Every welding cell we ship must carry a permanent plate with its type, serial number, year, supply voltage and mass. It goes on the flat, painted side wall of the headstock, which is 10 mm steel and can be tapped. There is a free area 200 mm wide and 100 mm high for it.

The lettering needs a clear field of at least 120 × 65 mm. The plate has to stay readable and in place through years of wiping, grinding dust and the odd knock. It must have no corners that catch a sleeve. 20 a year, each with its own number.

I make it 160 × 75 mm, which sits inside the free area with at least 12 mm to spare all round. Two 4.5 mm holes for M4 screws lie on the middle line, 144 mm apart. Out at the ends, they leave well over the 120 mm field between the screw heads.

Screws are better than glue here, as the wall is painted and gets wiped with solvents.

The sheet is aluminium 5052, 2 mm thick: it doesn't rust, can be anodised, and stays flat between two screws. The 4 mm corner radii keep it from catching clothing.

A laser cuts outline and holes in one go. With 20 plates a year, a stamping tool would never pay.

The model, in CadQuery:

```python
"""Nameplate."""

import cadquery as cq

CLEAR = {3: 3.4, 4: 4.5, 5: 5.5, 6: 6.6, 8: 9, 10: 11, 12: 13.5, 16: 17.5, 20: 22}  # ISO 273, medium

NAMEPLATE = (160, 75)


def nameplate_holes():
    x = (NAMEPLATE[0] - 16) / 2
    return [(-x, 0), (x, 0)]


plate = (
    cq.Workplane("XY")
    .box(NAMEPLATE[0], NAMEPLATE[1], 2, centered=(True, True, False))
    .edges("|Z")
    .fillet(4)
    .faces(">Z")
    .workplane(origin=(0, 0, 0))
    .pushPoints(nameplate_holes())
    .hole(CLEAR[4])
)

result = plate
```
